- Stiffens a rubber wiper on the end of a small carriage and takes the clamp of its screws.
- Measured from the rail's centre plane and foot.
- Lies flat on a plastic cap 19.8 mm wide, from 2.1 to 9.6 mm up.
- Rail: 9 mm wide, 6.5 mm high. The core must never touch it, and rubber has to fit between.
- Two M1.6 screws at ±5.2 mm, 8 mm up, with 2.8 mm heads; about 95 N each.
- An oiler's needle passes on the centre plane, 8 mm up, through a 1.2 mm hole.
- The rubber is 1.2 mm thick, must bond to the core and must cover its outer edges.
- Oil, dust, up to 60 °C.
- 200,000 a year.

A flat U with three holes, needed 200,000 times a year, is a stamping. DC01 sheet of 0.3 mm leaves 0.9 mm of the wiper's thickness for rubber. Under a screw head it sees 95 N on 3.6 mm², or 26 MPa. It is phosphated and coated with a bonding agent so that the rubber bonds.

The opening is 11 mm wide and reaches 6.9 mm above the rail's foot, which leaves room for rubber round the rail. With square inner corners, only 0.2 mm of metal would remain below each 1.8 mm screw hole, too little to pierce cleanly in this sheet. Filling the corners with 1.2 mm bevels raises that to about 0.5 mm. The narrowest web is then 0.45 mm, above the holes, or 1.5 sheet thicknesses. The outline is 18 mm wide, so rubber covers its edges. Corners are rounded to 0.3 mm.

CAD program (FreeCAD, mm):

```python
"""Seal core, drawn lying flat: y is the height above the rail's foot, and sizes named _Z run along it."""

import FreeCAD as App
import Part
from FreeCAD import Vector

SCREW_X = 5.2
SCREW_Z = 8
SCREW_HOLE = 1.8
OIL_D = 1.2
CORE_T, CORE_W, CORE_TOP, CORE_BOTTOM, CORE_CHAMFER, CORE_R = 0.3, 18, 9.35, 3, 1.2, 0.3
CORE_GAP_W, CORE_GAP_Z = 11, 6.9  # the core's opening for the rail


def core_outline():
    right = [
        Vector(CORE_GAP_W / 2 - CORE_CHAMFER, CORE_GAP_Z, 0),
        Vector(CORE_GAP_W / 2, CORE_GAP_Z - CORE_CHAMFER, 0),
        Vector(CORE_GAP_W / 2, CORE_BOTTOM, 0),
        Vector(CORE_W / 2, CORE_BOTTOM, 0),
        Vector(CORE_W / 2, CORE_TOP - CORE_CHAMFER, 0),
        Vector(CORE_W / 2 - CORE_CHAMFER, CORE_TOP, 0),
    ]
    left = [Vector(-p.x, p.y, 0) for p in reversed(right)]
    return Part.Face(Part.makePolygon(right + left + right[:1]))


core = core_outline().extrude(Vector(0, 0, CORE_T))
corners = [e for e in core.Edges if e.BoundBox.ZLength > CORE_T / 2]
core = core.makeFillet(CORE_R, corners)

holes = [
    Part.makeCylinder(d / 2, CORE_T + 2, Vector(x, SCREW_Z, -1))
    for x, d in ((SCREW_X, SCREW_HOLE), (-SCREW_X, SCREW_HOLE), (0, OIL_D))
]
core = core.cut(holes)

result = core
Part.show(result)
```
